Coolant must not get past the signal receptacle of a servo motor, which is screwed to a flat, machined face about 39 mm wide and has to reach IP67 at up to 90 °C. The receptacle's flange is 38.1 mm square, its round rear body of 28.5 mm drops into a 29.5 mm hole, and four M3 screws stand on a 29.4 mm square about the same centre. This part seals between flange and face, in 6,000 motors a year.

Four small screws have to compress the seal, and the parts never move, so a soft flat sheet will do: nitrile rubber, 1 mm thick, for about 0.8 mm when clamped. A steel-rule die cuts it in one stroke.

It is 39 mm square, so it still covers the whole flange if it lies 0.4 mm off centre. The central hole is 29.1 mm, which slips over the rear body with 0.3 mm all round and so locates the gasket during assembly.

The narrowest band between that hole and the outer edge is just under 5 mm. The screw holes are 3.2 mm, with 4.6 mm of rubber between them and the central hole, so a leak along a screw still meets a sealed band before the wiring.

CAD program (CadQuery, mm):

```python
"""Signal gasket."""

import cadquery as cq

GASKET_T = 1
NECK_W = 40.5
SIGNAL = dict(flange=38.1, holes=29.4, thread=31.75, rear=28.5, cap=23.6, dome=7.5, grip=0.25)  # MS3102A20-29P


def square(width, length=None):
    return [(i * width / 2, j * (length or width) / 2) for i, j in ((1, 1), (-1, 1), (-1, -1), (1, -1))]


size = SIGNAL
width = NECK_W - 1.5

gasket = (
    cq.Workplane("XY")
    .rect(width, width)
    .extrude(GASKET_T)
    .edges("|Z")
    .fillet(2)
    .cut(cq.Workplane("XY").circle(size["rear"] / 2 + 0.3).extrude(GASKET_T))
    .cut(cq.Workplane("XY").pushPoints(square(size["holes"])).circle(3.2 / 2).extrude(GASKET_T))
)

result = gasket
```
